A harness carries its maker's mark on the rounded top edge of its back, where it can be read from behind and from above. Distances are measured down the face from the plane of the neck wall.

- The cloth beneath is flat on the face and on the wall, joined at 90° over a 9.5 mm outer radius.
- That cloth is 69 mm wide at 18 mm down the face and 58 mm wide at the wall. The patch must leave it showing on both sides.
- A thread tack, 36 mm long and 2 mm wide, crosses the patch's lower edge at 17 mm and must land on it.
- A line of stitching runs 3 mm inside the patch's edge.
- No load; rubbing, and washing at 30 °C.
- 3,000 pieces a year.

A thin patch follows the bend without standing off, so I take coated cloth 0.5 mm thick. It is laser-cut to a clean edge, since the edge is not turned under. It gets no crease, which would stand off the round corner, but is bent over it as it is sewn on.

The tack sets the lower end: 37 mm of width just takes its 36 mm, and the cloth ends 1 mm below the tack's middle. From there the patch widens to 48 mm at the far end. That leaves about 5 mm of the cloth beneath on each side, where it is narrowest.

The fold's middle radius is 9.75 mm, which lays the patch directly on the 9.5 mm corner. It runs 4 mm on past the fold, so the stitching 3 mm inside the edge falls just beyond the bend. The whole blank is about 28 mm long.

The part in CadQuery (millimetres):

```python
"""Label patch. The plane of the neck wall is at y = 731, and the face runs down from it toward -y; z = 0 is the middle of the patch's thickness on the face."""

from math import cos, pi, radians, sin
import cadquery as cq

CLOTH = 1
TAPE = 0.5
PANEL_TOP = 729
YOKE_R = 7.5
LABEL_W = (37, 48)
LABEL_FOOT = 714


def both_sides(half):
    """A symmetric outline from its right half."""
    return [*half, *((-x, y) for x, y in reversed(half) if x)]


HOOD_R = YOKE_R + 1.5 * CLOTH
LABEL_RISE = (CLOTH + TAPE) / 2
LABEL_R = HOOD_R + LABEL_RISE

FOOT = LABEL_FOOT - 1
FOLD_START = PANEL_TOP - YOKE_R
FOLD_END = FOLD_START + pi / 2 * LABEL_R
TAIL = 4
FOLD_STEPS = 10


def half_width(along):
    """Half the patch's width at a distance along the flat pattern."""
    share = (along - FOOT) / (FOLD_END + TAIL - FOOT)
    return (LABEL_W[0] + (LABEL_W[1] - LABEL_W[0]) * share) / 2


def section(angle):
    """The patch's cross-section at an angle round the fold."""
    w = half_width(FOLD_START + radians(angle) * LABEL_R)
    corners = both_sides([(w, LABEL_R - TAPE / 2), (w, LABEL_R + TAPE / 2)])
    return cq.Wire.makePolygon(
        [
            cq.Vector(x, FOLD_START + r * sin(radians(angle)), -LABEL_R + r * cos(radians(angle)))
            for x, r in corners
        ],
        close=True,
    )


# on the face
face = (
    cq.Workplane("XY", origin=(0, 0, -TAPE / 2))
    .polyline(both_sides([(half_width(FOOT), FOOT), (half_width(FOLD_START), FOLD_START)]))
    .close()
    .extrude(TAPE)
)

# round the fold
fold = cq.Solid.makeLoft([section(90 * k / FOLD_STEPS) for k in range(FOLD_STEPS + 1)])

# down the neck wall
wall = (
    cq.Workplane("XZ", origin=(0, FOLD_START + LABEL_R + TAPE / 2, 0))
    .polyline(both_sides([
        (half_width(FOLD_END), -LABEL_R),
        (half_width(FOLD_END + TAIL), -LABEL_R - TAIL),
    ]))
    .close()
    .extrude(TAPE)
)

result = face.union(cq.Workplane(obj=fold), tol=1e-4).union(wall, tol=1e-4)
```
